- Holds a 300 g device on a 35 mm hat rail; snaps on by itself, released by a 0.8 x 4 mm screwdriver from below.
- Datum: rail middle, measured downwards; depth from the housing's rear face; mm.
- Rail's lower edge at 17.3, its 1 mm lip at depth 4.4 to 5.4.
- Channel 12 wide, floor at depth 5.4, retaining lips at depth 2.2. The upper lips, 18.8 to 25.5 down, leave a gap of 10. The lower lips, 33.2 to 40.2 down, leave a gap of 2.8.
- Notches in both channel walls: half-width 6.7 at 25.5, 7.4 at 27.9, 6.0 at 30.7.
- Upper stop: rib 1.1 wide, lower edge at 23.8, reaching back to depth 3.9.
- Lower stop: side shoulders at 22.7, half-width 6.1 to 7.05.
- Housing underside at 45.
- Forward pull 52 N; release 5 to 30 N; stroke 2 to 3.
- 100,000 a year, at low cost.

Low cost favours a latch that is its own spring. Acetal slides well and tolerates repeated bending, and the shape moulds without undercuts.

Two arms, 3 mm deep, taper from about 2.3 mm at the root to 1 mm near the tip. They are moulded 0.35 mm wider than the notches, which gives preload. Over the 2.4 mm stroke the slopes press each arm in by a further 1.2 mm. Strain peaks near 2%, and the release force comes to about 18 N, to be tested.

The ramped nose is 9.2 mm wide and lets the rail push the latch down. Its 1.2 mm slot then takes the lip, and a shoulder presses the rail's edge. Wings 13.6 mm wide run under the channel's lips and meet the lower shoulders when drawn. A slot in the head receives the stop rib. The eye reaches 1 mm below the housing, where the screwdriver can enter.

CAD program (CadQuery, mm):

```python
"""Latch. x runs across from its middle, y forward from the housing's rear face, z up from the rail's middle: the brief's downward measures are negative here."""

import cadquery as cq

WIDTH = 36
SIDE = WIDTH / 2
DRAFT = 0.5
SEAM = 0.1
PLAY = 0.2
RAIL_Y = 5.4
RAIL_SLOT = 1.2
LATCH_END = -47.4
EYE_X, EYE_Z, SHOULDER_Z = 3.9, -46, -17                   # the eye takes a blade 0.8 x 4; the shoulder presses the rail's edge
GUIDE_X, LIP_T, WING_X, WING_Z, NOSE_Z = 6, 2.2, 6.8, -20.3, -15.6
NOSE_X = 4.6
RAMP_Y = 3.3
STEM_X = 1.2
NOTCH = [(6.7, -25.5), (7.4, -27.9), (GUIDE_X, -30.7)]     # its lower slope returns the latch
ARM_ROOT, ARM_PRELOAD, STOP_Z = -40.2, 0.35, -23.8


def rect(x0, x1, y0, y1):
    return cq.Sketch().push([((x0 + x1) / 2, (y0 + y1) / 2)]).rect(abs(x1 - x0), abs(y1 - y0)).reset()


def outline(corners):
    """A polygon whose corners are (x, y) or (x, y, radius)."""
    points = [c[:2] for c in corners]
    sketch = cq.Sketch().polygon(points + points[:1])
    for x, y, radius in (c for c in corners if len(c) == 3):
        sketch = sketch.reset().vertices(cq.selectors.NearestToPointSelector((x, y, 0))).fillet(radius)
    return sketch.reset()


def symmetric(half):
    """The corners of one half, and their mirror images in x."""
    return half + [(-c[0], *c[1:]) for c in reversed(half) if c[0]]


def at_depth(y):
    """The x-z plane at y; a positive extrusion runs to the rear."""
    return cq.Workplane("XZ", origin=(0, y, 0))


def drafted(sketch, amount):
    """Extrudes a sketch with flanks that draw in from it."""
    return at_depth(back).placeSketch(sketch).extrude(amount, taper=DRAFT)


front, back = RAIL_Y - SEAM, LIP_T + SEAM
(top_x, top_z), (tip_x, tip_z), _ = NOTCH
edge = GUIDE_X - PLAY

# eye and two tapered spring arms, drawn free
eye = at_depth(back).placeSketch(
    outline(symmetric([(2.6, EYE_Z, 1), (3, -44.4, 0.4), (EYE_X, -44, 0.6), (EYE_X, -41.8, 0.6)]))
).extrude(back - front)
latch = at_depth(back).placeSketch(
    outline(symmetric([(edge, LATCH_END + 0.2, 1.2), (edge, tip_z - 1.4), (tip_x + ARM_PRELOAD, tip_z), (top_x - PLAY, top_z - 0.3),
                       (4.9, top_z - 0.3), (4.75, tip_z - 1.4), (3.5, ARM_ROOT, 0.8)]))
).extrude(back - front).cut(eye)

# head and neck, stem, and the toe below the eye
spine = [
    outline(symmetric([(2, -26), (2, -21.6, 1.2), (NOSE_X, -20.7), (NOSE_X, NOSE_Z)])),
    rect(-STEM_X, STEM_X, -41.2, -24),
    rect(-STEM_X, STEM_X, LATCH_END, EYE_Z),
]
for sketch in spine:
    latch = latch.union(drafted(sketch, back))
    latch = latch.union(drafted(sketch, front - back).mirror("XZ", (0, back, 0)))

# wings that run under the upper lips
wings = (
    at_depth(back)
    .center(0, WING_Z + 1.9)
    .rect(2 * WING_X, 3.8)
    .extrude(back - front)
    .edges("|Y")
    .fillet(0.5)
)
latch = latch.union(wings)

# ramp of the nose, slot for the rail's lip, and the low toe
cuts = [
    outline([(0, -20), (0, -18.6, 1), (RAMP_Y, NOSE_Z, 0.8), (RAIL_Y, NOSE_Z), (RAIL_Y, NOSE_Z + 1), (-1, NOSE_Z + 1), (-1, -20)]),
    rect(RAIL_Y - RAIL_SLOT, RAIL_Y, SHOULDER_Z, NOSE_Z),
    rect(0, 0.8, LATCH_END, -45),
]
for sketch in cuts:
    latch = latch.cut(cq.Workplane("YZ").placeSketch(sketch).extrude(SIDE, both=True))

coring = at_depth(front).placeSketch(
    outline(symmetric([(0.8, STOP_Z), (0.8, -19.9), (3.2, -19.9), (3.2, -18.7)]))
).extrude(front - back)

result = latch.cut(coring)
```
